A robot's two eyes stand on a cradle that tilts by ±16° between two of these pins, so twenty are needed a year. From the cradle's side face outward, each pin meets an M3 thread 5.7 mm deep in the cradle, a ball bearing with a 4 mm bore from 1.4 to 6.4 mm, and a collar from there to 15 mm, which two small screws clamp on the pin. The bearing is already in the frame, so the pin goes in through it from outside. The tilt drive can push with 217 N, shared by both sides. The outer end is in view and may stand out by up to 22 mm.

Since the pin enters through the bearing, nothing on it may be thicker than 4 mm, and it must be driven from its outer end. I make it from stainless rod, which stays bright in view: turned and threaded, given its socket, and ground.

- **Journal:** 3.99 mm, so it slides through the bearing without shake.
- **Shoulder:** it seats on the cradle's side. Half the push, 109 N at the bearing's middle, acts 3.9 mm out and bends the journal there by 68 MPa.
- **Thread:** M3, with a 2.3 mm relief that lets the shoulder seat fully. That neck is the weak place: it relies on a tight shoulder to take the bending.
- **Length:** 18.7 mm beyond the shoulder. The 2 mm hexagon socket and the drilled room under it end 3.3 mm deep, just outside the collar, so the collar's screws press on solid steel.

CAD program (FreeCAD, mm):

```python
"""Pivot pin. Screws into the cradle from outside, through its bearing; origin at the shoulder."""

import math
import FreeCAD as App
import Part
from FreeCAD import Vector

Z = Vector(0, 0, 1)
TILT_BEARING = (4, 13, 5)
CRADLE_X = 61.8
PIN_TIP, PIN_THREAD, PIN_RELIEF, PIN_SOCKET = 80.5, 5.7, (2.3, 1.3), (2, 2.5)
PIN_D = TILT_BEARING[0] - 0.01  # g6, to slide through its bearing
PIN_CHIP_ROOM = 0.8  # under the broached socket


def polygon(corners):
    """A face through corners."""
    return Part.Face(Part.makePolygon(corners + corners[:1]))


def turned(corners):
    """A piece of revolution about z, from corners (radius, z)."""
    return polygon([Vector(x, 0, z) for x, z in corners]).revolve(Vector(0, 0, 0), Z, 360)


PIN_L = PIN_TIP - CRADLE_X

r, (neck, relief), (socket, depth) = PIN_D / 2, PIN_RELIEF, PIN_SOCKET
pin = turned([(0, -PIN_THREAD), (1.1, -PIN_THREAD), (1.5, 0.4 - PIN_THREAD), (1.5, -relief), (neck / 2, -relief), (neck / 2, 0), (r, 0), (r, PIN_L - 0.5), (r - 0.5, PIN_L), (0, PIN_L)])

corner = socket / 2 / math.cos(math.pi / 6)
hexagon = polygon([Vector(corner * math.cos(i * math.pi / 3), corner * math.sin(i * math.pi / 3), PIN_L) for i in range(6)])
pin = pin.cut(hexagon.extrude(Z * -depth))
pin = pin.cut(Part.makeCylinder((socket - 0.05) / 2, depth + PIN_CHIP_ROOM, Vector(0, 0, PIN_L), Z * -1))

result = pin
Part.show(result)
```
